Wet shoes must not slip on the cast footplate of a power wheelchair. Its flat deck runs from 86 to 376 mm ahead of the lift hinge and is 364 mm wide. Its corners are bevelled and rounded: the bevels take 26 mm lengthwise and 42 mm across at the front, and 30 and 64 mm at the rear. Four wells of about 42 × 17 mm, 229.5 mm ahead of the hinge and 55 and 160 mm to each side, hold the front axle's nuts; they need covering, but a mechanic has to reach them. The rider may stand on it with 1,130 N. Expect mud, grit and salt. The build is 2,000 a year.

The mat has to grip, shed water and come off again. TPU resists wear from grit and is moulded in one piece with its studs. Tape holds it down and peels off when the axle's nuts are wanted.

The sheet is 2 mm thick and stays 7 mm inside the deck's sides and front, so that shoes don't catch its edge. It bridges the wells across their 17 mm width.

On it stand 234 lozenge studs, 1.2 mm high, in 13 rows on each side of a centre rib. Alternate rows are shifted by half a pitch, so edges meet the sole in two slanting directions. The channels between them are about 3.5 mm wide, enough for water to leave and a brush to enter. The studs taper toward the top, and the mat has no undercut, so it leaves a simple two-part mould.

The part in FreeCAD (millimetres):

```python
"""Foot mat."""

import math
import FreeCAD as App
import Part
from FreeCAD import Vector

DRAFT = 1
FOOT_HALF = 182
FOOT_X = (0, 86, 376)
MAT_X, MAT_PITCH, MAT_ROWS = (136, 340), (24, 12), 13      # the mat's lozenges: their field, their pitch, the rows on each side
SIDES = (-1, 1)
SLOPE = math.tan(math.radians(DRAFT))


def sketch(points, height=0):
    """A wire through corners (x, y) or (x, y, radius)."""
    spots, bends = [Vector(p[0], p[1], height) for p in points], []
    for k, here in enumerate(spots):
        r = points[k][2] if len(points[k]) > 2 else 0
        if not r:
            bends.append((here, None, here))
            continue
        a = (spots[k - 1] - here).normalize()
        b = (spots[(k + 1) % len(spots)] - here).normalize()
        half = math.acos(max(-1, min(1, a.dot(b)))) / 2
        reach = r / math.tan(half)
        middle = here + (a + b).normalize() * (r / math.sin(half) - r)
        bends.append((here + a * reach, middle, here + b * reach))
    edges = []
    for (start, middle, end), following in zip(bends, bends[1:] + bends[:1]):
        if middle is not None:
            edges.append(Part.Arc(start, middle, end).toShape())
        if (following[0] - end).Length > 1e-6:
            edges.append(Part.LineSegment(end, following[0]).toShape())
    return Part.Wire(edges)


def inset(points, d):
    """The same corners, d further in."""
    spots, out = [Vector(p[0], p[1], 0) for p in points], []
    hand = math.copysign(1, sum(a.cross(b).z for a, b in zip(spots, spots[1:] + spots[:1])))
    for k, here in enumerate(spots):
        a = (here - spots[k - 1]).normalize()
        b = (spots[(k + 1) % len(spots)] - here).normalize()
        new = here + Vector(0, 0, hand).cross(a + b) * (d / (1 + a.dot(b)))
        r = points[k][2] if len(points[k]) > 2 else 0
        out.append((new.x, new.y, max(r - d * math.copysign(1, hand * a.cross(b).z), 0.5) if r else 0))
    return out


def layers(points, levels):
    """Sketches of one outline at levels (height, inset), for a loft."""
    return [sketch(inset(points, d), h) for h, d in levels]


def tapered(points, root, tip, slope=SLOPE):
    """The two sketches of an outline that narrows by the draft from root to tip."""
    return layers(points, ((root, 0), (tip, abs(tip - root) * slope)))


def both(half):
    """An outline that is symmetric in y, from the corners of one half."""
    return [*half, *((p[0], -p[1], *p[2:]) for p in reversed(half))]


def rib(a, b, t, root, tip):
    """A drafted rib from a to b, t thick at its tip."""
    n = Vector(a[1] - b[1], b[0] - a[0], 0).normalize() * (t / 2)
    top = [(a[0] - n.x, a[1] - n.y), (b[0] - n.x, b[1] - n.y), (b[0] + n.x, b[1] + n.y), (a[0] + n.x, a[1] + n.y)]
    return Part.makeLoft(layers(top, ((root, -abs(tip - root) * SLOPE * 0.7), (tip, 0))), True, True)


def make_foot_mat():
    plan = both([(94, 114, 12), (122, FOOT_HALF - 7, 6), (346, FOOT_HALF - 7, 25), (FOOT_X[2] - 7, 138, 35)])
    mat = Part.makeLoft(layers(plan, ((0, 0), (2, 0.3))), True, True)
    long, wide = MAT_PITCH[0] / 2 - 1, MAT_PITCH[1] - 3.5
    stud = Part.makeLoft(tapered([(-long, 0), (0, -wide), (long, 0), (0, wide)], 1, 3.2, slope=0.1), True, True)
    studs = [
        stud.translated(Vector(x, s * row * MAT_PITCH[1], 0))
        for s in SIDES
        for row in range(1, MAT_ROWS + 1)
        for x in range(MAT_X[0] + row % 2 * MAT_PITCH[0] // 2, MAT_X[1] + 1, MAT_PITCH[0])
    ]
    middle = rib((MAT_X[0] - long, 0), (MAT_X[1] + long, 0), 3.5, 1, 3.2)
    return mat.multiFuse(studs + [middle])


result = make_foot_mat()
Part.show(result)
```
